We need a member along each side of the rear fuselage that ties the tail cap, which carries the pusher motor, to two frames. Distances are from the aircraft's datum: x forward, z up.

The cap is hollow, and each side of its 2 mm wall has a slot right through it, 4.3 mm high from z = 463.85, reaching forward from x = -552 to -525. The tail frame stands at x = -321.5 to -317.5 and can be notched. The forward frame's rear face is at x = -186.5. The skin, 1.5 mm thick, has an outside half width of about 53 mm at x = -560, 94 at -400 and 140 at -200, and needs support between the frames.

At full power the propeller pushes with up to 130 N. The motor group weighs 1 kg and sees 3.8 g. The place is dry. 120 a year.

The loads are small: 130 N of thrust shared by two members is 65 N each. What matters is a long, continuous bond to a curved skin.

I cut the stringer flat from 4 mm birch plywood by laser, which fits the cap's 4.3 mm slot with a glue line on each face. Its outer edge follows the inside of the skin less 0.15 mm for glue. A straight strip would touch the skin only near its ends. The inner edge is the same curve moved in by 16 mm, so the width stays even and the notch in the tail frame is short.

It runs 365 mm, from the bottom of the cap's slot to the forward frame's rear face, with 27 mm in the slot. There the glue holds only on the cap's 2 mm wall: 2 x 27 mm on each face, 108 mm² in all, which 65 N loads with 0.6 MPa. That is little for epoxy. Being flat and without holes, the same piece turned over serves the other side.

The part in build123d (millimetres):

```python
"""Tail stringer. Lies along the chine, and ties the tail cap to the tail and wing frames.
X and Y are the aircraft's; the underside is drawn on z = 0, and lies at z = 464 in the aircraft."""

import math
from bisect import bisect
from build123d import *

BOND = 0.15
FRAME_PLY = 4
FUSELAGE = ((-600, 45, 426, 466, 508, 2.1, 2.2), (-560, 53, 412, 465, 513, 2.2, 2.3), (-400, 94, 349, 465, 535, 2.6, 2.5),
            (-200, 140, 305, 472, 541, 3.4, 2.6), (0, 165, 297, 475, 552, 3.5, 2.6), (200, 173, 295, 472, 563, 3.5, 2.6),
            (400, 168, 290, 450, 559, 3.3, 2.6), (550, 152, 290, 426, 543, 2.9, 2.6), (680, 118, 307, 405, 503, 2.6, 2.6),
            (770, 68, 340, 389, 449, 2.4, 2.5), (810, 27, 364, 382, 409, 2.2, 2.3), (822, 7, 374, 380, 387, 2.0, 2.0))
SHELL_WALL, CHINE_CREASE, RIM_DRAFT = 1.5, 0.14, 0.04
SHELL_REAR = -555
STRINGER_Z = 464
STRINGER_W = 16
FRAMES = {"Nose": (630, 350), "Bay": (536, 365), "Leg": (279.5, 326), "Main": (127.5, 326), "Wing": (-186.5, 351), "Tail": (-321.5, 400)}


def between(pairs, at):
    """The value at a place on a list of (place, value) pairs with rising places."""
    k = min(max(bisect([p for p, _ in pairs], at), 1), len(pairs) - 1)
    (a, u), (b, v) = pairs[k - 1], pairs[k]
    return u + (v - u) * (at - a) / (b - a)


def faired(rows, x):
    """The row at x and its slopes, on curves that pass through the rows without overshoot."""
    rates = [[(v - u) / (b[0] - a[0]) for u, v in zip(a, b)] for a, b in zip(rows, rows[1:])]
    slopes = [rates[0], *([2 * p * q / (p + q) if p * q > 0 else 0 for p, q in zip(a, b)] for a, b in zip(rates, rates[1:])), rates[-1]]
    k = min(max(bisect([r[0] for r in rows], x), 1), len(rows) - 1) - 1
    h = rows[k + 1][0] - rows[k][0]
    t = (x - rows[k][0]) / h
    ends = list(zip(rows[k], rows[k + 1], slopes[k], slopes[k + 1]))
    row = [(1 + 2 * t) * (1 - t) ** 2 * a + t * (1 - t) ** 2 * h * p + t * t * (3 - 2 * t) * b + t * t * (t - 1) * h * q for a, b, p, q in ends]
    rate = [6 * t * (1 - t) * (b - a) / h + (1 - t) * (1 - 3 * t) * p + t * (3 * t - 2) * q for a, b, p, q in ends]
    return row, rate


def row_at(rows, x, inset=0.0):
    """A streamlined body's section at x; inset moves it inward."""
    row, rate = faired(rows, x)
    for i, way in ((1, -1), (2, 1), (4, -1)):
        row[i] += way * inset * math.hypot(1, rate[i])
    return row


def quarter(row, upper, t, crease):
    """(y, z) on a section, from the chine (t = 0) to the top or the keel (t = 1)."""
    _, half, keel, chine, top, below, above = row
    high, n = (top - chine, above) if upper else (keel - chine, below)
    c, s = abs(math.cos(t * math.pi / 2)), abs(math.sin(t * math.pi / 2))
    c, s = (v * (c ** n + s ** n) ** (-1 / n) for v in (c, s))
    return c * (half - crease * abs(high) * s), chine + s * (high - math.copysign(RIM_DRAFT * half * c, high))


def breadth(x, z, inset=0.0):
    """Half the fuselage's width at x, z."""
    row = row_at(FUSELAGE, x, inset)
    outline = [quarter(row, k > 0, abs(k) / 80, CHINE_CREASE) for k in range(-80, 81)]
    return between([(b, a) for a, b in outline], z)


def stringer_edge(x):
    return min(breadth(x, STRINGER_Z + z, SHELL_WALL + BOND) for z in (0, FRAME_PLY))


x0, x1 = SHELL_REAR + 3 + BOND, FRAMES["Wing"][0]
xs = [x0 + (x1 - x0) * k / 16 for k in range(17)]
outer, inner = (Edge.make_spline([Vector(x, stringer_edge(x) - width) for x in xs]) for width in (0, STRINGER_W))
with BuildPart() as stringer:
    with BuildSketch():
        add(Face(Wire([outer, inner, Edge.make_line(outer @ 0, inner @ 0), Edge.make_line(outer @ 1, inner @ 1)])))
    extrude(amount=FRAME_PLY, dir=(0, 0, 1))

result = stringer.part
```
